A bevel pinion must sit at the right distance from its mating gear, and the castings and bearings around it vary by a few tenths of a millimetre. This part takes up that variation between the pinion's shoulder, 22 mm across with a 0.5 mm chamfer, and the inner ring of the first bearing, which has a 17 mm bore and is about 22.8 mm across its shoulder. It slides over the 17 mm bearing seat. The nominal gap is 0.5 mm, and fitters need to choose from 0.2 to 0.9 mm. The shaft nut clamps the stack with about 5 kN; everything turns together in grease. One goes into each of 1,500 units a year.

Thickness is the only working size, so the part is a flat ring cut from rolled strip, whose thickness is already even. Other thicknesses come from other strip with the same outline: 0.5 mm is nominal, in a range from 0.2 to 0.9 mm.

The outside is 22 mm, equal to the pinion's shoulder, so nothing stands out into the grease. The hole is 17.3 mm and drops over the 17 mm seat without force.

Inside the shoulder's chamfer the ring bears from 17.3 to 21 mm, about 110 mm². The nut's 5 kN gives 45 MPa, which soft DC01 takes without yielding. Laser cutting needs no tool, which suits a part made in several thicknesses and small lots of each.

The model, in build123d:

```python
"""Roll pinion shim."""

from build123d import *

SHIM = 0.5  # chosen from 0.2 to 0.9 to set each bevel's mounting distance
CLEARANCE = {5: 5.5, 6: 6.6, 8: 9, 12: 13.5}
B7003 = (17, 35, 10)
PINION_SHIM_D = 22


def above(z):
    return Plane.XY.offset(z)


def holes(plane, points, d, depth):
    with Locations(*[plane.location * Pos(p) for p in points]):
        Cylinder(d / 2, depth, align=(Align.CENTER, Align.CENTER, Align.MAX), mode=Mode.SUBTRACT)


size = PINION_SHIM_D
pilot_d = B7003[0]
screws = ()
screw = None

with BuildPart() as leaf:
    with BuildSketch():
        SlotOverall(*size) if isinstance(size, tuple) else Circle(size / 2)
        Circle(pilot_d / 2 + 0.15, mode=Mode.SUBTRACT)
    extrude(amount=SHIM)
    if screws:
        holes(above(SHIM), screws, CLEARANCE[screw], SHIM)

result = leaf.part
```
